Four of these rings a year let a rover's wheel come off without opening its drive; each passes on 160 N m and a wheel load of 1.84 kN that acts up to 80 mm outboard of the wheel's seating face. On the drive side is a flange 188 mm across with a 157.84 mm spigot, 3.5 mm long, and six M5 screws on 172 mm; on the wheel side a like spigot, 4 mm long, and a face 256 mm across with seven flush M5 heads, 11.2 mm wide, on 228 mm. On that same circle the wheel has fourteen M4 threads, 12.9 degrees either side of each head, and a 4 mm dowel stands 4.5 mm out of its face at 100 mm radius, midway between two heads; the wheel's screws are driven from the drive side. As the wheel goes on, a plug in it must find its socket in the flange; seen from the wheel towards the drive, the plug lies 145.7 degrees anticlockwise from the dowel.

One flat ring can centre both neighbours if their spigots meet in the same bore. Together they need 3.5 + 4 = 7.5 mm, so the ring is 8 mm thick with a bore of 158 mm right through. It is turned from 6061-T6, drilled and anodised.

The drive's six screws go into threads in the ring, and the ring then stays on the drive. The wheel is held by fourteen M4 screws outside the flange, where a driver reaches them. Their heads sit in counterbores 3.5 mm deep, which leaves 4.5 mm to clamp on. At 2.5 kN each they hold 14 × 2,500 × 0.15 × 0.114 = 600 N m by friction, well above 160.

Seven 12 mm holes lie over the flush M5 heads, so these never foul the ring and can be reached through it. A blind hole of 4.2 mm takes the dowel with a little play: it only finds the angle, and the spigot does the centring. The drive's six screws fit at six angles, so the ring is screwed on with this hole 145.7 degrees clockwise from the flange's socket, seen from the wheel; at the other five the plug misses it.

CAD program (build123d, mm):

```python
"""Drive ring. z = 0 lies on the wheel's seating face, and z points to the drive.
The red ring stays on the drive, and the wheel is screwed to it; the large holes clear the wheel's flush M5 heads."""

import math
from build123d import *

CLEAR = {3: 3.4, 4: 4.5, 5: 5.5, 6: 6.6, 8: 9}
COUNTERBORE = {4: 8, 5: 9.5, 6: 11}
LEAD_IN = 0.5
BLOCKS = 70
BLOCK_ANGLE = 360 / BLOCKS
RING_R, RING_SCREW_R, RING_SCREWS = 128, 114, 7
SPOKE_BORE_R = 79
DRIVE_RING_T, DRIVE_RING_WINDOW, DRIVE_RING_SINK, DRIVE_RING_SPREAD = 8, 12, 3.5, 2.5 * BLOCK_ANGLE
WHEEL_SCREW_R, WHEEL_SCREWS = 86, 6
CLOCK_R = 100
CLOCK_FREE = 4.2
CLOCK_OUT = 4.5
DOWN = (Align.CENTER, Align.CENTER, Align.MAX)
FLIP = Rot(180, 0, 0)


def polar(r, angle):
    return r * math.cos(math.radians(angle)), r * math.sin(math.radians(angle))


def circle_of(r, count, start=0):
    return [polar(r, start + k * 360 / count) for k in range(count)]


def at(points, z):
    return [(x, y, z) for x, y in points]


def under(points, z):
    """Places on a lower face, looking out of it."""
    return [Pos(x, y, z) * FLIP for x, y in points]


def outline(*corners):
    """Half section of a turned piece: (radius, height) or (radius, height, chamfer)."""
    points = []
    for k, (r, z, *edge) in enumerate(corners):
        for other in (corners[k - 1], corners[(k + 1) % len(corners)]) if edge else ():
            share = edge[0] / math.dist((r, z), other[:2])
            points.append((r + (other[0] - r) * share, z + (other[1] - z) * share))
        if not edge:
            points.append((r, z))
    return points


def section(points):
    with BuildSketch(Plane.XZ) as sketch:
        with BuildLine():
            Polyline(*points, close=True)
        make_face()
    return sketch.sketch


def bore(d, depth):
    Cylinder(d / 2, depth, align=DOWN, mode=Mode.SUBTRACT)


RING_HOLES = circle_of(RING_SCREW_R, RING_SCREWS)
DRIVE_RING_HOLES = [p for side in (-1, 1) for p in circle_of(RING_SCREW_R, RING_SCREWS, side * DRIVE_RING_SPREAD)]
WHEEL_HOLES = circle_of(WHEEL_SCREW_R, WHEEL_SCREWS)
CLOCK_AT = polar(CLOCK_R, 180 / RING_SCREWS)
DRIVE_RING = outline((SPOKE_BORE_R, 0, LEAD_IN), (RING_R, 0, LEAD_IN), (RING_R, DRIVE_RING_T, 1), (SPOKE_BORE_R, DRIVE_RING_T, LEAD_IN))
CLOCK_DEPTH = CLOCK_OUT + 1

with BuildPart() as ring:
    revolve(section(DRIVE_RING), Axis.Z)
    with Locations(*at(RING_HOLES, DRIVE_RING_T)):
        bore(DRIVE_RING_WINDOW, DRIVE_RING_T)
    with Locations(*at(DRIVE_RING_HOLES, DRIVE_RING_T)):
        bore(CLEAR[4], DRIVE_RING_T)
        bore(COUNTERBORE[4], DRIVE_RING_SINK)
    with Locations(*at(WHEEL_HOLES, DRIVE_RING_T)):
        bore(5, DRIVE_RING_T)
    with Locations(*under([CLOCK_AT], 0)):
        bore(CLOCK_FREE, CLOCK_DEPTH)

result = ring.part
```
